Two fingers of a gripper must close as mirror images, though only one of them is driven. This link belongs to the driven side and passes the motion across.

From its palm pivot, with x toward the finger's pivot:
- The finger's pivot is 34.5 mm away. Both pivots are M3 screws.
- The opposite link pivots 18.75 mm away, at 113.5° from x at mid stroke. It is 3 mm thick and has three teeth of a fifteen-tooth wheel: module 1.25, pressure angle 25°, stub form with an addendum of 0.85 module. Its middle tooth points straight at this link at mid stroke.

The link swings about 16° to either side. The teeth pass on 10 N, or 30 N if the servo stalls. They run dry. Five a year.

For the fingers to mirror each other the ratio must be 1:1, so this link has the same wheel: 15 teeth, pitch radius 9.375 mm, half the distance between the pivots.

Only a short sector is needed. It has four teeth, centred at 113.5° from the arm. An even number puts a gap in the middle, and the opposite link's middle tooth drops into it at mid stroke. That also makes the two links easy to mesh correctly.

A tooth is 2.2 mm thick at its foot and 1.9 mm high. At 30 N on its tip it sees 6 × 30 × 1.94 / (3 × 2.24²) = 23 MPa, well inside what acetal bears, and acetal needs no oil. The link is laser-cut from 3 mm sheet, with an arm 10 mm wide, round roots and 0.1 mm of backlash. The pivots are drilled to 3.1 mm.

The part in FreeCAD (millimetres):

```python
"""Driving link."""

import math
import FreeCAD as App
import Part
from FreeCAD import Vector

SHEET_T = 3
LINK_W = 10
OUTER_L = 41
INNER_L = 34.5
KNUCKLE_L = 37.5
PIVOT_HOLE = 3.1
MODULE, PRESSURE_ANGLE, BACKLASH = 1.25, 25, 0.1
ADDENDUM, FLANK_DEPTH, DEDENDUM = 0.85 * MODULE, 0.7 * MODULE, 1.1 * MODULE  # stub teeth
SECTOR_WHEEL = 15
SECTOR_TEETH = 4
OUTER_PIVOT, INNER_PIVOT = Vector(21.5, 45, 0), Vector(MODULE * SECTOR_WHEEL / 2, 62.5, 0)
SPREAD = 50  # both outer links, from straight ahead: the fingers mirror each other and meet on the palm's centre line


def polar(r, angle):
    return Vector(r * math.cos(math.radians(angle)), r * math.sin(math.radians(angle)), 0)


def heading(v):
    return math.degrees(math.atan2(v.y, v.x))


def row(count, pitch):
    return [(k - (count - 1) / 2) * pitch for k in range(count)]


def linkage(spread):
    """The finger's outer and inner pivots for an outer link at that angle."""
    outer = OUTER_PIVOT + polar(OUTER_L, 90 - spread)
    span = outer - INNER_PIVOT
    swing = math.degrees(math.acos((INNER_L ** 2 + span.Length ** 2 - KNUCKLE_L ** 2) / (2 * INNER_L * span.Length)))
    return outer, INNER_PIVOT + polar(INNER_L, heading(span) + swing)


KNUCKLES = linkage(SPREAD)


def gear_sector(wheel, teeth, turn):
    """So many of a wheel's involute teeth, spread evenly about turn, with round roots."""
    pitch_r, step = MODULE * wheel / 2, 360 / wheel
    base, tip = pitch_r * math.cos(math.radians(PRESSURE_ANGLE)), pitch_r + ADDENDUM
    foot = max(base, pitch_r - FLANK_DEPTH)

    def involute(r):
        angle = math.acos(base / r)
        return math.tan(angle) - angle

    def flank(middle, side):
        half = (math.pi * MODULE - BACKLASH) / 4 / pitch_r + involute(pitch_r)
        return [polar(r, middle + side * math.degrees(half - involute(r))) for r in (foot, pitch_r, tip)]

    middles = [turn + offset for offset in row(teeth, step)]
    start, end = flank(middles[0], -1)[0], flank(middles[-1], 1)[0]
    edges = []
    for middle in middles:
        rising, falling = flank(middle, -1), flank(middle, 1)[::-1]
        if edges:
            edges.append(Part.Arc(root, polar(pitch_r - DEDENDUM, middle - step / 2), rising[0]).toShape())
        edges.append(Part.Arc(*rising).toShape())
        edges.append(Part.makeLine(rising[-1], falling[0]))
        edges.append(Part.Arc(*falling).toShape())
        root = falling[-1]
    edges.append(Part.makeLine(end, Vector(0, 0, 0)))
    edges.append(Part.makeLine(Vector(0, 0, 0), start))
    return Part.Face(Part.Wire(edges))


def link(length, sector=None):
    """A link from a palm pivot at its origin to a finger pivot. Lock nuts set the pivots' end play."""
    r = LINK_W / 2
    slot = Part.Wire([
        Part.makeLine(Vector(0, -r, 0), Vector(length, -r, 0)),
        Part.Arc(Vector(length, -r, 0), Vector(length + r, 0, 0), Vector(length, r, 0)).toShape(),
        Part.makeLine(Vector(length, r, 0), Vector(0, r, 0)),
        Part.Arc(Vector(0, r, 0), Vector(-r, 0, 0), Vector(0, -r, 0)).toShape(),
    ])
    part = Part.Face(slot).extrude(Vector(0, 0, SHEET_T))
    if sector:
        part = part.fuse(sector.extrude(Vector(0, 0, SHEET_T))).removeSplitter()
    holes = [Part.makeCylinder(PIVOT_HOLE / 2, SHEET_T + 2, Vector(x, 0, -1)) for x in (0, length)]
    return part.cut(holes)


count = SECTOR_TEETH

result = link(INNER_L, gear_sector(SECTOR_WHEEL, count, 180 - heading(KNUCKLES[1] - INNER_PIVOT)))
Part.show(result)
```
